When our breaker opens, a buffer on the frame's floor stops the mechanism and so fixes the gap between the contacts. Raising the buffer by 1 mm makes that gap 1.7 mm smaller. Weld tolerances shift it from frame to frame, and the fitter has to bring it within half a millimetre of nominal.

Please design the packing that goes under the buffer. In a nominal frame the pack is 2 mm high, and the mechanism has room for 1 mm less. The buffer's foot is 32 mm across, with a 1 mm chamfer, and is held from below by an M8 screw on its axis, through a 9 mm hole in the floor. Ribs stand 19 mm from the axis, in front and behind. Each opening presses the pack with about 10 kN. The height must not creep over 10,000 operations. Count on 1,000 packs a year.

The step decides the thickness. A 0.5 mm shim changes the contact gap by 0.5 x 1.7 = 0.85 mm, so the right number of shims brings it within 0.45 mm. Four make the nominal 2 mm pack, and the fitter can add some or take out up to two. That means 4,000 pieces a year, all alike.

Each is a flat ring, 32 mm outside like the buffer's foot, which leaves 3 mm to the ribs. The 9 mm hole matches the floor's and passes the M8 screw. On the foot's 30 mm face the load is 10,000/643 = 16 MPa, far too little to flatten steel.

I choose stainless 304 because it needs no coating. Paint or zinc between eight faces would add to the height and settle under the blows. The rings are laser cut from sheet and tumbled, since a burr would also count as height.

CAD program (CadQuery, mm):

```python
"""Buffer shim."""

import cadquery as cq

BUFFER_D = 32
BUFFER_SHIM_T = 0.5


def make_ring(bore, outside, length):
    return cq.Workplane("XY").circle(outside / 2).circle(bore / 2).extrude(length)


result = make_ring(9, BUFFER_D, BUFFER_SHIM_T)
```
